A drone's arm folds at a hinge, and this part, worked by a bare hand, locks the joint straight and slides out along the 50 mm arm tube to free it. Along the arm from the hinge, the frame side has an O-ring standing 59 mm across at -25.7 mm, a male M58 × 1.5 thread from about -23 to -12, and a plain 53.9 mm diameter up to its end face at 28; the arm's collar, also 53.9 mm, runs from 28 to 34 and must be pulled against that face. The joint bears 99 N m of bending, a sprung pawl up to 4.8 mm wide, with its tip 31.1 mm from the axis between -27.5 and -22.3, must keep the part from turning back, and rain and grit are usual; 400 a year.

The part is a nut that bridges the joint. I turn it from 6061-T6 tube, with bore, thread and O-ring seat in one chucking so that they run true.

A lip of 50.5 mm bore at the outer end catches the collar's back and clears the tube. The 54 mm bore fits closely over both 53.9 mm diameters. The thread is 12 mm long, eight turns. The mouth, 58.5 mm, squeezes the O-ring by an eighth of its cord.

The outside is 59 mm. At the shallow groove near the outer end, bending gives 99 N m / 5,010 mm³ = 20 MPa.

Toward the frame the outside flares to 66 mm, which gives room for 24 notches, 5 mm wide and 2.2 mm deep. The pawl thus holds every 15°, or every 0.06 mm of travel. Eight milled flutes along the cone give wet fingers a grip.

The model, in FreeCAD:

```python
"""Sleeve."""

import FreeCAD as App
import Part
from FreeCAD import Vector

LOCK_D = 58
COLLAR_END = 34
SLEEVE_START, SLEEVE_END, SLEEVE_D, SLEEVE_FLARE_D = -28, 40, 59, 66
SLEEVE_CONE, SLEEVE_SEAM = (-20, 8), 24
SLEEVE_LIP_D, SLEEVE_BORE, SLEEVE_MOUTH, SLEEVE_THREAD = 50.5, 54, 58.5, (-23, -11)  # the mouth squeezes the greased O-ring by an eighth
NOTCHES, NOTCH_WIDTH, NOTCH_DEPTH, NOTCH_END, NOTCH_CORNER = 24, 5, 2.2, -22, 0.8  # in the sleeve's rim, for the pawl
FLUTES, FLUTE_D, FLUTE_DEPTH = 8, 4.763, 1.8  # grips on the sleeve's cone

ORIGIN, AXIS_X = Vector(0, 0, 0), Vector(1, 0, 0)


def about_x(rows):
    points = [Vector(x, d / 2, 0) for d, x in rows]
    face = Part.Face(Part.makePolygon(points + points[:1]))
    return face.revolve(ORIGIN, AXIS_X, 360)


def around_x(shape, count):
    return [shape.rotated(ORIGIN, AXIS_X, i * 360 / count) for i in range(count)]


SLEEVE_OUTSIDE = [(SLEEVE_D - 2, SLEEVE_END), (SLEEVE_D, SLEEVE_END - 1), (SLEEVE_D, SLEEVE_CONE[1]), (SLEEVE_FLARE_D, SLEEVE_CONE[0]), (SLEEVE_FLARE_D, SLEEVE_START + 1), (SLEEVE_FLARE_D - 2, SLEEVE_START)]
SLEEVE_RELIEF = (LOCK_D + 0.4, SLEEVE_THREAD[1] + 3.15)
SLEEVE_SEAM_SIZE = (0.9, 0.4)
FLUTE_CIRCLE = (SLEEVE_FLARE_D + FLUTE_D) / 2 - FLUTE_DEPTH


def make_sleeve():
    start, end = SLEEVE_THREAD
    inside = [(SLEEVE_MOUTH + 1.4, SLEEVE_START), (SLEEVE_MOUTH, SLEEVE_START + 1), (SLEEVE_MOUTH, start), (LOCK_D, start), (LOCK_D, end), (SLEEVE_RELIEF[0], end), SLEEVE_RELIEF,
              (SLEEVE_BORE, SLEEVE_RELIEF[1]), (SLEEVE_BORE, COLLAR_END), (SLEEVE_LIP_D, COLLAR_END), (SLEEVE_LIP_D, SLEEVE_END)]
    sleeve = about_x(SLEEVE_OUTSIDE + inside)

    width, depth = SLEEVE_SEAM_SIZE
    low, high = SLEEVE_SEAM - width / 2, SLEEVE_SEAM + width / 2
    bottom, top = SLEEVE_D - 2 * depth, SLEEVE_D + 2 * depth
    sleeve = sleeve.cut(about_x([(bottom, low), (bottom, high), (top, high), (top, low)]))

    notch = Part.makeBox(NOTCH_END - SLEEVE_START, 2 * NOTCH_DEPTH, NOTCH_WIDTH,
                         Vector(SLEEVE_START, SLEEVE_FLARE_D / 2 - NOTCH_DEPTH, -NOTCH_WIDTH / 2))
    notch = notch.makeFillet(NOTCH_CORNER, [e for e in notch.Edges if e.BoundBox.XLength > 1])
    sleeve = sleeve.cut(around_x(notch, NOTCHES))

    flute = Part.makeCylinder(FLUTE_D / 2, SLEEVE_CONE[1] - SLEEVE_START, Vector(SLEEVE_START, FLUTE_CIRCLE, 0), AXIS_X)
    return sleeve.cut(around_x(flute, FLUTES))


result = make_sleeve()
Part.show(result)
```
